- Passes drive from a motor's pinion to the input gear of a slipping clutch, so that both turn the same way.
- The pinion has 18 teeth and the input gear 42. Both are module 2 with a 20° pressure angle, 10 mm wide. Their axes are 108 mm apart.
- The gear turns freely on a stud that an M6 screw holds to a steel wall. The stud's position is open.
- Datum: the wall. The two gears' teeth run from 2 to 12 mm out, and another gear turns from 19 mm out.
- The input gear takes at most 6 N m.
- Greased, under a cover, and in motion throughout every test.
- 120 a year.

To reach both gears, 18 + z and 42 + z must add up to at least 108, so 24 teeth is the smallest that works. It puts the stud on the line between the two axes.

The tooth force is 6 N m / 42 mm = 143 N. Bending is 143 / (10 × 2 × 0.34) = 21 MPa, so plain C45 without hardening will do. The blank is turned and the teeth hobbed, with 0.15 mm taken off their thickness for backlash.

Both meshes push the same way, which puts about 290 N on the stud. The gear runs for long spells, so it gets a ball bearing. The bore is a tight seat for a 32 × 10 mm 6201, as wide as the gear. That leaves 5.5 mm of rim under the 43 mm root circle, or 2.75 modules.

With no hub, the gear leaves 7 mm for a washer and screw head under the next gear.

The model, in FreeCAD:

```python
"""Idler gear. z = 0 is its face toward the wall, 2 mm out from it, and z points away from the wall."""

import math
import FreeCAD as App
import Part
from FreeCAD import Vector

SIDES = (-1, 1)
BEARING_FIT = 0.02
MODULE = 2
BACKLASH = 0.15
IDLER_TEETH = 24


def polar(r, degrees):
    return Vector(r * math.cos(math.radians(degrees)), r * math.sin(math.radians(degrees)), 0)


def toothed(teeth, flank):
    """A wheel with a tooth on +x. flank: three (radius, degrees from the tooth's middle) from root to tip; a fourth, first, starts a straight."""
    edges, step = [], 360 / teeth
    for k in range(teeth):
        up, down = ([polar(r, k * step + s * a) for r, a in flank] for s in SIDES)
        if len(flank) > 3:
            edges.append(Part.LineSegment(up[0], up[1]).toShape())
        edges.append(Part.Arc(*up[-3:]).toShape())
        edges.append(Part.Arc(up[-1], polar(flank[-1][0], k * step), down[-1]).toShape())
        edges.append(Part.Arc(down[-1], down[-2], down[-3]).toShape())
        if len(flank) > 3:
            edges.append(Part.LineSegment(down[1], down[0]).toShape())
        edges.append(Part.Arc(down[0], polar(flank[0][0], (k + 0.5) * step), polar(flank[0][0], (k + 1) * step - flank[0][1])).toShape())
    return Part.Face(Part.Wire(edges))


def spur(teeth):
    """Involute teeth, 20 degrees."""
    pitch, pressure = MODULE * teeth / 2, math.radians(20)
    base, root, tip = pitch * math.cos(pressure), pitch - 1.25 * MODULE, pitch + MODULE

    def half(r):
        a = math.acos(base / r)
        return math.degrees((math.pi * MODULE / 2 - BACKLASH) / (2 * pitch) + math.tan(pressure) - pressure - math.tan(a) + a)
    start = max(base, root + 0.7)
    return toothed(teeth, [(root, half(start) + math.degrees(0.45 / root)), *((r, half(r)) for r in (start, (start + tip) / 2, tip))])


gear = spur(IDLER_TEETH).extrude(Vector(0, 0, 10))
seat = Part.makeCylinder((32 - BEARING_FIT) / 2, 10)  # seat for a 6201

result = gear.cut(seat)
Part.show(result)
```
